One drain pipe in our wet bench runs level above the spill tray and needs a support partway along. The tray floor is polypropylene, with its upper face 12.7 mm above the ground. The pipe is PVC, 42.2 mm outside, with its axis 184 mm above the ground. It is pushed in endways after the tray is finished, and must stay free to slide as hot waste lengthens it. The plant's fitters join their line to its outer end; a 100 N push there, acting on the overhang, puts about 350 N sideways on the support. Spilled acid or alkali at up to 50 °C may cover the foot. We need 20 a year, and the tray must stay tight beneath it.

A bolt through the tray would be a leak, so the support is polypropylene and its foot is welded to the floor. It is one flat piece of 12.7 mm sheet, routed from an offcut.

The pipe's axis is 171.3 mm above the tray floor. I put a closed eye of 43.4 mm there: 1.2 mm of play lets the pipe pass endways and slide when warm, yet holds it up, down and sideways. A wall of 10 mm round the eye makes the piece 63.4 mm wide, and I carry that width straight down to the foot. With 350 N sideways, the foot sees 350 × 171.3 / (12.7 × 63.4² / 6) = 7.0 MPa, acceptable for a brief push.

The rounded top follows the eye. The play is no help against a hard pull along the pipe, but such a pull slides the pipe and does not bend the support.

The model, in build123d:

```python
"""Waste saddle. The origin is on the pipe's axis, not on the ground; the pipe runs along z, and the foot lies toward -y."""

from collections import namedtuple
from build123d import *

SHEET = 12.7
Size = namedtuple("Size", "od wall hub socket lay pitch thread")  # lay: a fitting's middle to its socket's floor
DRAIN = Size(42.2, 4.85, 55, 32, 27, 2.209, 18)  # 1-1/4 in
SADDLE_WALL = 10
PIPE_PLAY = 1.2
DRAIN_Z = 184


def eye_d(size):
    return size.od + PIPE_PLAY


size = DRAIN
height = DRAIN_Z - SHEET

radius = eye_d(size) / 2 + SADDLE_WALL
with BuildPart() as p:
    with BuildSketch():
        Circle(radius)
        Rectangle(2 * radius, height, align=(Align.CENTER, Align.MAX))
    extrude(amount=SHEET)
    Hole(eye_d(size) / 2)

result = p.part
```
